- Needed: a support for the encoder reader at the rear of a robot joint. It must keep the reader central to the output's code ring and lead heat away from the motor driver.
- Datum: the joint axis, on the plane of three aluminium pillars' ends; z away from the motor.
- Pillars: M5 threads on Ø96 at 20°, 140° and 260°. Their position may be off by a few tenths.
- Code ring: turns in a 30 × 37 × 4 ball bearing that this part holds.
- Reader board: below, three M3 on Ø68 at 90°, 210° and 330°.
- Drive board: Ø112, above, on 4 mm spacers, three M3 on Ø96 at 0°, 120° and 240°. Its transistors press on a 15 × 42 mm gap pad, centred at radius 37 on the 180° side.
- The motor's plug rises to that board at radius 49.5 on the same side and needs 24 mm of width, from radius 44.5 outward.
- 800 a year, up to 40 °C outside the joint.

The reader must follow the code ring, not the pillars. So the bearing centres this part, and the screws only hold it. The three pillar holes are Ø5.8, which leaves 0.4 mm all round an M5. Their counterbores are flat, so a button head can settle anywhere before it is tightened.

It is a disc of 6061, Ø110 × 6, milled from plate. Aluminium carries the driver's heat from the pad to the pillars, which a plastic disc wouldn't.

The bearing's seat is bored 5 mm deep from below and leaves a 1 mm lip as its stop. It is 0.02 mm under the bearing's diameter, for a light press fit.

The counterbores are 3 mm deep, so an M5 button head, 2.75 mm high, stays below the surface and clear of the drive board. A 24 mm notch at the edge lets the motor's plug through. The six M3 threads go right through, which makes them simple to tap.

The model, in CadQuery:

```python
"""Large encoder carrier."""

import math
import cadquery as cq

LEAD = 0.5  # lead-in chamfer of seats and spigots
PRESS = 0.01
BEARING_W, THIN_BEARING_W = 7, 4
CARRIER_SUNK = 3
CARRIER_FLOAT = 0.4
CARRIER_T = 6
CARRIER_LIP = 1
PILLAR_ANGLES, LEG_ANGLES, READER_ANGLES = (0, 120, 240), (20, 140, 260), (90, 210, 330)  # on and under the encoder carrier
OPEN_SIDE = 180  # where the rim is lowest: the motor's socket and the encoder rings' set screws are reached from here
SOCKET_ROOM = 5  # from the middle of the motor's socket to the carrier
FLAT_DEPTH = 1


class Size:
    """One size of joint module. Origin: where the branch crosses the axis; +z to the cap, +x along the branch."""

    def __init__(s, bearing, tube_bearing, pillar_r, legs, notch_w):
        s.bearing = bearing  # name, inner and outer radius, width
        s.tube_bearing = tube_bearing
        s.pillar_r = pillar_r
        s.legs = legs  # of the encoder carrier: thread, across flats, length, stud
        s.notch_w = notch_w  # in the carrier, for the motor's socket
        s.shaft_r = s.bearing[1]
        s.board_r = s.pillar_r + 8
        s.plug_r = s.pillar_r + 1.5  # the motor's socket
        s.drive_r = s.shaft_r - 1.5  # seats of the wave generator and the brake
        s.end_r = s.drive_r - FLAT_DEPTH  # the shaft's thread and its encoder seat
        s.reader_screw_r = s.end_r + 14


LARGE = Size(
    bearing=("6809", 22.5, 29, BEARING_W), tube_bearing=("6706", 15, 18.5, THIN_BEARING_W),
    pillar_r=48, legs=(5, 8, 29, 10), notch_w=24)


def around(r, angles):
    """Places on a circle."""
    return [(r * math.cos(math.radians(a)), r * math.sin(math.radians(a))) for a in angles]


def carrier_notch(s):
    return (
        cq.Workplane("XY")
        .box(30, s.notch_w, CARRIER_T, centered=(False, True, False))
        .edges("|Z").fillet(3.5)
        .translate((s.plug_r - SOCKET_ROOM, 0, 0))
        .rotate((0, 0, 0), (0, 0, 1), OPEN_SIDE)
    )


def carrier_threads(s):
    return around(s.pillar_r, PILLAR_ANGLES) + around(s.reader_screw_r, READER_ANGLES)


def leg_hole(s):
    """Through the carrier, and the counterbore for a button head."""
    d = s.legs[0]
    return d + 2 * CARRIER_FLOAT, 2 * d + 1


def make_encoder_carrier(s):
    """Holds the output ring's bearing and the reader together, and takes the bridge's heat to the motor housing. Its legs' screws are tightened once the bearing has centred it."""
    seat, floor = s.tube_bearing[2] - PRESS, CARRIER_T - CARRIER_LIP
    bore = (
        cq.Workplane("XZ")
        .polyline([(0, 0), (seat + LEAD, 0), (seat, LEAD), (seat, floor), (seat - 1, floor), (seat - 1, CARRIER_T), (0, CARRIER_T)])
        .close()
        .revolve(360, (0, 0, 0), (0, 1, 0))
    )
    return (
        cq.Workplane("XY")
        .circle(s.board_r - 1)
        .extrude(CARRIER_T)
        .cut(carrier_notch(s))
        .cut(bore)
        .faces(">Z").workplane(origin=(0, 0, 0))
        .pushPoints(around(s.pillar_r, LEG_ANGLES))
        .cboreHole(*leg_hole(s), CARRIER_SUNK)
        .pushPoints(carrier_threads(s))
        .hole(3)
    )


result = make_encoder_carrier(LARGE)
```
